- Purpose: carry a robot's two charging contacts and keep them apart from each other and from the steel frame. They take 20 A at up to 29 V.
- Contacts: copper strips, 2 mm thick and 28 mm high, bent round the front with an inner radius of 2 mm. Their middles lie 92 and 140 mm above the floor. Their inner faces stand 53.5 mm ahead of the frame's mounting face.
- Each strip runs back along one side, the upper on the left and the lower on the right. Two M4 screws, 10 and 36 mm behind the front, enter 10 mm deep.
- Mounting: two M6 screws from behind, on the centreline at 90 and 136 mm, enter 12 mm.
- A steel plate lies over the rear end, underside at 157 mm.
- Push from the dock: up to 290 N.
- 500 a year.

Acetal insulates, takes threads and comes as bar, so no mould is needed for 500 pieces. I saw a block of 53.5 x 30 x 82 mm, mill its upright edges round, then drill and tap it.

It stands from 74 to 156 mm above the floor. Both strips lie fully on it, 20 mm apart, and 1 mm stays free under the plate. The upright edges have a 3 mm radius. That is more than the strips' inner bend, so the copper lies flat on front and side.

All threads are blind, so no screw can reach through to the other contact. The drilled ends of the lower M4 and M6 holes do meet near the back. Those of the upper ones are drawn only 0.02 mm apart, so they will break through too. The screws themselves stop at least 4 mm apart, which is enough at 29 V.

A push of 290 N on the 28 x 24 mm of flat front behind one strip is 0.43 MPa.

The model, in build123d:

```python
"""Contact block. Insulates the dock contacts. Its nose is x = 0, its left side is -y, and z = 0 is its underside, 74 mm above the floor."""

from build123d import *

SIDES = (-1, 1)
PITCH = {3: 0.5, 4: 0.7, 5: 0.8, 6: 1, 6.35: 0.7, 8: 1.25, 10: 1.5, 12: 1, 16: 1.5, 22: 1.5}
THREAD_DEPTH = {4: 12, 5: 12, 6: 16}  # of blind holes
CONTACT_Z = (140, 92)
BLOCK, BLOCK_R, BLOCK_Z, BLOCK_HOLES, CONTACT_HOLES = (53.5, 30, 82), 3, 74, (90, 136), (10, 36)
UNDER = (Align.CENTER, Align.CENTER, Align.MAX)
REAR = (1, 0, 0)


def facing(origin, normal, x_dir=None):
    """A plane through origin that looks along normal; its x is level."""
    return Plane(origin, x_dir=x_dir or (REAR if abs(normal[2]) == 1 else (-normal[1], normal[0], 0)), z_dir=normal)


def drill(plane, points, d, depth):
    with Locations(*[plane.location * Pos(*p) for p in points]):
        Cylinder(d / 2, depth, align=UNDER, mode=Mode.SUBTRACT)


def tap_blind(plane, points, d):
    """The core hole goes three pitches deeper than the thread."""
    drill(plane, points, d, THREAD_DEPTH[d])
    drill(plane, points, d - PITCH[d], THREAD_DEPTH[d] + 3 * PITCH[d])


with BuildPart() as block:
    Box(*BLOCK, align=(Align.MIN, Align.CENTER, Align.MIN))
    fillet(block.edges().filter_by(Axis.Z), BLOCK_R)
    tap_blind(facing((BLOCK[0], 0, -BLOCK_Z), REAR), [(0, z) for z in BLOCK_HOLES], 6)
    for s, z in zip(SIDES, CONTACT_Z):
        tap_blind(facing((0, s * BLOCK[1] / 2, z - BLOCK_Z), (0, s, 0)), [(-s * x, 0) for x in CONTACT_HOLES], 4)

result = block.part
```
